The rover's sensor mast turns in two bearings, one above the other. Design the arm that holds the upper one. Datum: the mast's axis at the arm's underside, x forward.

The bearing is 25 × 37 × 7 mm, pressed on a 25 mm seat of a spindle that continues at 28 mm from the arm's underside down; only the lower bearing fixes the mast's height. The arm rests on an upright, 10 × 50 mm, centred at x −99. It has two 4 mm dowels at y ±19, standing 8 mm up, and M5 threads at y ±10. Side plates lie against y ±25, with M4 screws at x −143 and −115, 6 mm up. A bracket on top uses M4 screws at x −129, y ±10. The side plates end at x −155.

A 6 × 22 mm pin at x −25 must reach 10 mm below the arm; it stops the mast with 96 N. Dry, dusty. Quantity: one.

Alignment with the lower bearing decides this part. I mill it from 6061-T6 block and bore the bearing seat, the dowel holes and the stop pin's hole in one holding.

One dowel fits a round 4 mm hole and fixes the position. The other fits a slot, 4.04 mm across and 6 mm along the line of the dowels, and only stops the arm from turning. Two round holes would fight over any error in spacing.

The seat is 37.01 mm, so the outer ring slides, and 7.5 mm deep for a 7 mm bearing. That half millimetre lets the bearing float and keeps the two bearings from being forced together.

The arm is 12 mm thick, which gives the 22 mm pin its 10 mm of reach and leaves room for M4 threads in the edges. It is 50 mm wide to meet the side plates, and its round nose keeps 6.5 mm of wall round the seat.

CAD program (FreeCAD, mm):

```python
"""Bracket top."""

import FreeCAD as App
import Part
from FreeCAD import Vector

Y, Z = Vector(0, 1, 0), Vector(0, 0, 1)


def pair(dx, dy=0, x=0, y=0):
    return [(x + i * dx / 2, y + i * dy / 2) for i in (-1, 1)]


def level(points, z):
    return [Vector(x, y, z) for x, y in points]


PITCH = {3: 0.5, 4: 0.7, 5: 0.8, 6: 1, 8: 1.25, 10: 1.5, 12: 1.75, 16: 2}
CLEAR = {3: 3.4, 4: 4.5, 5: 5.5, 6: 6.6, 8: 9}
BEARINGS = {"6004": (20, 42, 12), "6005": (25, 47, 12), "6201": (12, 32, 10), "6805": (25, 37, 7)}
SLIP = 0.04
LEAD_IN = 0.5
N7 = 0.015
H7 = 0.01
SEATS = {size: (d - N7 if size == "6005" else d + H7, width) for size, (_, d, width) in BEARINGS.items()}
FRAME_H = 310
FRAME_W = 50
BAR_T = 10
TOP_T = 12
FRAME_NECK = -155
FRAME_FRONT = -94
WEB_X = FRAME_FRONT - BAR_T / 2
WEB_SCREWS, WEB_DOWELS, DOWEL_D, DOWEL_L = pair(0, 20, WEB_X), pair(0, 38, WEB_X), 4, 16
DOWEL_DEPTH, DOWEL_SLOT = DOWEL_L / 2 + 1, (DOWEL_D + SLIP, DOWEL_D + 2)  # the slot: across and along the line of the two dowels
MAST_FLOAT = 0.5  # the upper bearing's room along its seat
CHEEK_SCREWS = {"foot": [(-265, 6), (-135, 6)], "web": [(WEB_X, 82), (WEB_X, 226)], "top": [(-143, FRAME_H - 6), (-115, FRAME_H - 6)]}
SPINDLE_D = 28
LUG_R = 25
LUG_D = 6
TONGUE_SCREWS = pair(0, 20, -129)


def holes(part, d, depth, out, mouths):
    """Plain holes that go in at the mouths of a face which looks along out."""
    for p in mouths:
        part = part.cut(Part.makeCylinder(d / 2, depth, p, out * -1))
    return part


def tapped(part, d, depth, out, mouths):
    """Blind threads, drilled three pitches deeper than they are tapped."""
    part = holes(part, d, depth, out, mouths)
    return holes(part, round(d - PITCH[d], 1), depth + 3 * PITCH[d], out, mouths)


def slot(across, along, mouth):
    """The face of a hole drawn out along y."""
    r, h = across / 2, (along - across) / 2
    a, b = mouth + Vector(r, -h, 0), mouth + Vector(r, h, 0)
    c, d = mouth + Vector(-r, h, 0), mouth + Vector(-r, -h, 0)
    edges = [
        Part.LineSegment(a, b).toShape(),
        Part.Arc(b, mouth + Vector(0, h + r, 0), c).toShape(),
        Part.LineSegment(c, d).toShape(),
        Part.Arc(d, mouth + Vector(0, -h - r, 0), a).toShape(),
    ]
    return Part.Face(Part.Wire(edges))


def lead_in(part, d, out, mouth):
    """The chamfer at the mouth of a bore."""
    return part.cut(Part.makeCone(d / 2 + LEAD_IN, d / 2, LEAD_IN, mouth, out * -1))


def bearing_bar(back, t, seat_side, screws, room=0):
    """A bar with a round nose and a seat for a mast bearing on one side; it is dowelled to the web, and the cheeks are screwed to its edges."""
    seat, width = SEATS["6805"]
    out = Z * seat_side
    mouth = Vector(0, 0, t if seat_side > 0 else 0)
    r = FRAME_W / 2
    a, b, c, d = Vector(back, -r, 0), Vector(0, -r, 0), Vector(0, r, 0), Vector(back, r, 0)
    outline = Part.Wire([
        Part.LineSegment(a, b).toShape(),
        Part.Arc(b, Vector(r, 0, 0), c).toShape(),
        Part.LineSegment(c, d).toShape(),
        Part.LineSegment(d, a).toShape(),
    ])
    bar = Part.Face(outline).extrude(Z * t)
    bar = holes(bar, SPINDLE_D + 5, t, Z * -1, [Vector(0, 0, 0)])
    bar = holes(bar, seat, width + room, out, [mouth])
    bar = lead_in(bar, seat, out, mouth)
    locating, clocking = level(WEB_DOWELS, mouth.z)  # one dowel locates the bar; the other, in a slot, only keeps it from turning
    bar = holes(bar, DOWEL_D, t, out, [locating])
    bar = bar.cut(slot(*DOWEL_SLOT, clocking).extrude(out * -DOWEL_DEPTH))
    for s in (-1, 1):
        bar = tapped(bar, 4, 9, Y * s, [Vector(x, s * FRAME_W / 2, z) for x, z in screws])
    return bar


top = bearing_bar(FRAME_NECK, TOP_T, -1, [(x, z - FRAME_H + TOP_T) for x, z in CHEEK_SCREWS["top"]], MAST_FLOAT)
top = holes(top, LUG_D, TOP_T, Z * -1, [Vector(-LUG_R, 0, 0)])
top = holes(top, CLEAR[5], TOP_T, Z * -1, level(WEB_SCREWS, 0))
top = holes(top, 4, TOP_T, Z * -1, level(TONGUE_SCREWS, 0))

result = top.removeSplitter()
Part.show(result)
```
